The body shell of a mower floats on four rubber columns, and each column needs a ball on top. Take the ball's centre as zero. The ball is 13 mm and slides in an elastic socket, whose lip is 11.9 mm wide at 8.7 to 9.5 below zero and whose mouth ends 12.5 below. The socket stays level while the column leans up to 10°. The rubber starts 16.5 below zero, is 20 mm across and has a hollow from 23.5 down. It will be moulded and cured round your part at about 170 °C. Sideways it sees 12.5 N at the ball. When someone lifts the mower by one end of the shell, it may be pulled with 60 N. Outdoors, damp. 160,000 a year.

Curing rubber round the part rules out plastics that soften near 170 °C, such as polypropylene. PA6-GF30 melts at about 220 °C and moulds in one shot, ball included.

At 10° of lean the neck shifts 1.6 mm within the lip, which leaves room for about 8.5 mm. I take 7. Sideways, 12.5 N at 16.5 mm is 206 N mm, about 7 MPa in the hollow neck.

A collar 12 mm across rests on top of the rubber and stops the stud sinking in. Its upper face is 14.5 below the ball's centre, 2 mm under the socket's mouth. A 10 mm head at the foot anchors the stud, with 5 mm of rubber gripped between the two. The 60 N pull is only about 2 MPa in the neck.

A tapered 4 mm bore runs up from the foot into the ball. It thins the thick ball so that it shrinks less, and it seats the stud on a core pin in the rubber mould.

CAD program (FreeCAD, mm):

```python
"""Ball stud."""

import math
import FreeCAD as App
import Part
from FreeCAD import Vector

POST_HEIGHT = 24
BALL_D = 13
BALL_Z = 195.5
STUD_NECK = 7
STUD_SHANK = 7
RIM_Z = 155


def slope(degrees):
    return math.tan(math.radians(degrees))


STUD_SEAT = RIM_Z + POST_HEIGHT - BALL_Z
STUD_FOOT = STUD_SEAT - STUD_SHANK


def stud_body():
    """Ball, neck, collar, and the head that anchors it in the rubber; the origin is the ball's centre."""
    r = STUD_NECK / 2
    ball = Part.makeSphere(BALL_D / 2)
    neck = Part.makeCylinder(r, -2 - STUD_FOOT, Vector(0, 0, STUD_FOOT))
    collar = Part.makeCylinder(6, 2, Vector(0, 0, STUD_SEAT))
    head = Part.makeCylinder(5, 2, Vector(0, 0, STUD_FOOT))
    return ball.multiFuse([neck, collar, head]).removeSplitter()


def stud_bore():
    length = BALL_D / 2 - 3 - STUD_FOOT
    return Part.makeCone(2, 2 + length * slope(-0.55), length, Vector(0, 0, STUD_FOOT))


stud = stud_body().cut(stud_bore())

result = stud
Part.show(result)
```
